We need a seat for each of the four rubber mounts that carry the diesel and its pumps in a tracked firefighting robot. It sits on a cross member of the hull: a steel box section 100 wide and 60 high with a 5 mm wall, whose top is flat over the middle 80 mm.

Take the mount's centre as datum. Its flange measures 80 across the member and 148 along it, and is 6 thick. Two M12 × 25 bolts hold it, 58 mm to either side along the member. Their tips must not reach the box section, and nobody can get a spanner inside it.

The most heavily loaded mount carries 2 kN at rest. Allow 6 kN for jolts, upward as well as down, since the mount is captive. The place is oily, and hot from the engine. Quantity: 240 a year.

A 5 mm wall is too thin to hold an M12 thread that gets pulled, and a nut can't be reached. So the seat brings its own thread: a block of S355 welded to the top of the box section.

The bolts reach 25 − 6 = 19 mm below the flange. At 20 mm thick the pad takes all of that as thread, 1.6 diameters, and keeps the tips off the tube. A 6 kN jolt upward is 3 kN a bolt, which is little for M12.

The pad is 80 wide, the same as the flange and the flat of the tube, so its long edges stand where the tube is still flat. At 156 long it passes the flange by 4 mm at each end and leaves 20 mm from hole centre to edge. The corners are rounded to 8 mm.

Plate this thick is plasma-cut, then both holes are drilled and tapped right through in a jig before welding.

The model, in CadQuery:

```python
"""Engine pad."""

import cadquery as cq

PAD_T = 20
MOUNT_BOLTS = [(0, -58), (0, 58)]

result = (
    cq.Workplane("XY")
    .box(80, 156, PAD_T, centered=(True, True, False))
    .edges("|Z")
    .fillet(8)
    .faces(">Z")
    .workplane(origin=(0, 0, PAD_T))
    .pushPoints(MOUNT_BOLTS)
    .hole(12)
)
```
